A small position switch shows its state by a lamp under its roof, and the opening above that lamp needs a light-passing cover. Take the roof's underside as datum. The roof is 0.7 mm thick, with an opening of 3.4 x 2.4 mm and 0.3 mm corner radii. The cover goes in from below, must not be able to pass out through the top, and ends flush. Below the roof the room is about 3.2 mm wide, and lengthwise it runs on more than 3 mm past both ends of the opening. The lamp, 1.4 x 0.8 mm, is centred under the opening with its top 0.3 mm down; other components reach to 0.5 mm down. Resin is later poured round everything from below and must not leak out. The switch works in oil mist at -10 to 60 °C. 60,000 covers a year are required.

Tinted polycarbonate passes the lamp's light and is moulded at this volume. The upper part, 3.2 x 2.2 mm and 0.7 mm high, fills the opening flush and leaves 0.1 mm all round for the bond that keeps the resin in.

A rim of 3.8 x 2.8 mm lies under the roof and overlaps it by 0.2 mm on each side, so the window cannot be pushed out. The rim is 0.5 mm thick, which is all that the neighbouring components allow.

The lamp stands higher than they do, so a hollow of 1.6 x 1.0 mm, 0.35 mm deep, goes over it with 0.1 mm to spare at each side and 0.15 mm above. The hollow's corner radii are 0.1 mm, which leaves 0.1 mm at the lamp's square corners too; radii of 0.3 mm, like the window's own, would leave only 0.02 mm there, which a slightly misplaced lamp uses up. The mould parts under the rim, and the gate lies at the lower edge of the rim's end. Neither flash nor gate mark can then hold the window off its seat.

The part in CadQuery (millimetres):

```python
"""Lamp window. Its rim lies under z = 0, against the case's roof."""

import cadquery as cq

GROOVE_DEPTH = 4.5
VAULT_HEIGHT = 3.8
WINDOW_LENGTH = 3.2
WINDOW_WIDTH = 2.2
WINDOW_R = 0.3
WINDOW_RIM, WINDOW_RIM_T = 0.3, 0.5
HOLLOW_LENGTH, HOLLOW_WIDTH, HOLLOW_DEPTH = 1.6, 1, 0.35  # in the window, over the lamp
HOLLOW_R = 0.1  # clears the lamp's square corners

window = (
    cq.Workplane("XY")
    .rect(WINDOW_LENGTH, WINDOW_WIDTH)
    .extrude(GROOVE_DEPTH - VAULT_HEIGHT)
    .edges("|Z")
    .fillet(WINDOW_R)
)
rim = (
    cq.Workplane("XY")
    .rect(WINDOW_LENGTH + 2 * WINDOW_RIM, WINDOW_WIDTH + 2 * WINDOW_RIM)
    .extrude(-WINDOW_RIM_T)
    .edges("|Z")
    .fillet(WINDOW_R)
)
hollow = (
    cq.Workplane("XY", origin=(0, 0, -WINDOW_RIM_T))
    .rect(HOLLOW_LENGTH, HOLLOW_WIDTH)
    .extrude(HOLLOW_DEPTH)
    .edges("|Z")
    .fillet(HOLLOW_R)
)

result = window.union(rim).cut(hollow)
```
